- Job: the fixed tube into which one leg of a tuning slide is pushed. The slide stays where the player sets it by its close, greased fit. Two per horn, 3,000 a year.
- Heights count from the open mouth.
- The leg is 11.95 mm outside. Its tip stands at 23 mm when home, and a 13.5 mm shoulder on the slide then rests on the mouth.
- A brass elbow, 12 mm outside, comes in from the other end and stops at 23.5 mm.
- A curved flange with a 6.8 mm inside radius is soldered round the outside at 16.5 mm.
- A parallel twin stands 19.5 mm away, axis to axis.
- Load: 25 N sideways on the slide, 28 mm below the mouth when it is drawn 10 mm.
- Wet breath inside, grease, hand sweat outside.

The fit decides this part. The bore is finished to 11.98 mm, 0.03 mm over the leg, so stiff grease both seals it and holds the slide. Nickel silver stands up to wet breath and to years of sliding.

Stock tube of 13.5 mm suits the flange with 0.05 mm for solder and leaves a 0.76 mm wall. It is turned to 27.5 mm long, and the far end is opened to 12.1 mm for 4 mm as a socket for the elbow, also with 0.05 mm a side.

A fine ring is turned 0.2 mm deep over that socket. There, 54 mm from the push, the tube alone sees 25 × 54 / 60 = 22.5 MPa, which is low. A 0.2 mm lead-in at the mouth helps the leg to enter.

The part in CadQuery (millimetres):

```python
"""First outer tube."""

import cadquery as cq

GAP = 0.05
LAP = 4
TUBE_D = 12
CLOSE_BORE = 11.98
LEAD_IN = 0.2
OUTER_D = 13.5  # the nearest stock tube
OUTER_TOP = 116
FERRULE_L = 8
CROOK_Z = 80.5
OUTER_L = OUTER_TOP - CROOK_Z - FERRULE_L


def turned(*section):
    """A half section of (radius, z) points, revolved about Z."""
    return cq.Workplane("XZ").polyline(section).close().revolve(360, (0, 0), (0, 1))


def sleeve(d, bore, length, rings, lead):
    """A tube with broken ends, fine turned rings at the given heights, and a lead-in at each mouth."""
    r, inside = d / 2, bore / 2
    grooves = [point for z in rings for point in ((r, z - 0.4), (r - 0.2, z), (r, z + 0.4))]
    return turned((inside + lead, 0), (r - 0.2, 0), (r, 0.2), *grooves, (r, length - 0.2), (r - 0.2, length),
                  (inside + lead, length), (inside, length - lead), (inside, lead))


outer = (
    sleeve(OUTER_D, CLOSE_BORE, OUTER_L, [OUTER_L - 1.5], LEAD_IN)
    .faces(">Z").workplane(origin=(0, 0, 0))
    .hole(TUBE_D + 2 * GAP, LAP)  # the elbow's socket
)

result = outer
```
